The throttle shaft of an injection pump needs a part that meets its idle and full-load stops. Seen from the front, measure from the shaft axis, right and up.

The shaft is 11 mm with flats 9 mm apart, which at idle lean 7.5 degrees clockwise from upright. At idle the part rests against the flat end of a sprung 6 mm pin, 10.4 mm left and centred 23.5 mm up. Turned 19.5 degrees clockwise, it has pushed the pin 8 mm to the right. Turned 14 degrees anticlockwise from idle, it meets a screw head 0.7 mm right and 28.8 mm down. Both stops lie to its right.

A 20 mm steel sleeve, carrying the throttle lever, must be joined permanently to its front. The torque on a stop reaches 19.4 Nm. Exposed to road spray; 1,500 a year.

Both stops lie in one plane, so a flat plate will do: 5 mm S355, laser cut, which also welds well to the sleeve. It is zinc plated after welding.

A 29 mm disc surrounds the shaft hole, which is 11.2 mm with flats 9.25 mm apart. Two arms, 8 mm wide, end in round 12 mm noses, 26.9 and 29.3 mm from the axis. Round noses keep a clean contact as the arm turns. On the idle pin the contact climbs from 21.3 to 25.6 mm above the axis and stays on the pin's 6 mm face.

At full load, 19.4 Nm over 28.8 mm is about 674 N on the nose. Where the arm leaves the disc, 15 mm away, its 8 x 5 mm section carries about 190 MPa, well under the steel's 355 MPa.

CAD program (CadQuery, mm):

```python
"""Stop arm. Its noses meet the idle pin and the stop screw, behind the throttle lever.

Drawn from the front with the shaft's flats upright; at idle it stands 7.5 degrees clockwise from this.
"""

import math

import cadquery as cq

SHAFT_SEAT = 11
SHAFT_FLATS = 9
PLATE_T = 5
NOSES = ((-19, 19), (-8.5, -28))
NOSE_D = 12


def keyed_hole():
    flats = cq.Workplane("XY").rect(SHAFT_FLATS + 0.25, 14).extrude(PLATE_T)
    return cq.Workplane("XY").circle(SHAFT_SEAT / 2 + 0.1).extrude(PLATE_T).intersect(flats)


part = cq.Workplane("XY").circle(14.5).extrude(PLATE_T)
for u, v in NOSES:
    arm = (
        cq.Workplane("XY")
        .center(u / 2, v / 2)
        .slot2D(math.hypot(u, v) + 8, 8, math.degrees(math.atan2(v, u)))
        .extrude(PLATE_T)
    )
    nose = cq.Workplane("XY").center(u, v).circle(NOSE_D / 2).extrude(PLATE_T)
    part = part.union(arm).union(nose)

result = part.cut(keyed_hole())
```
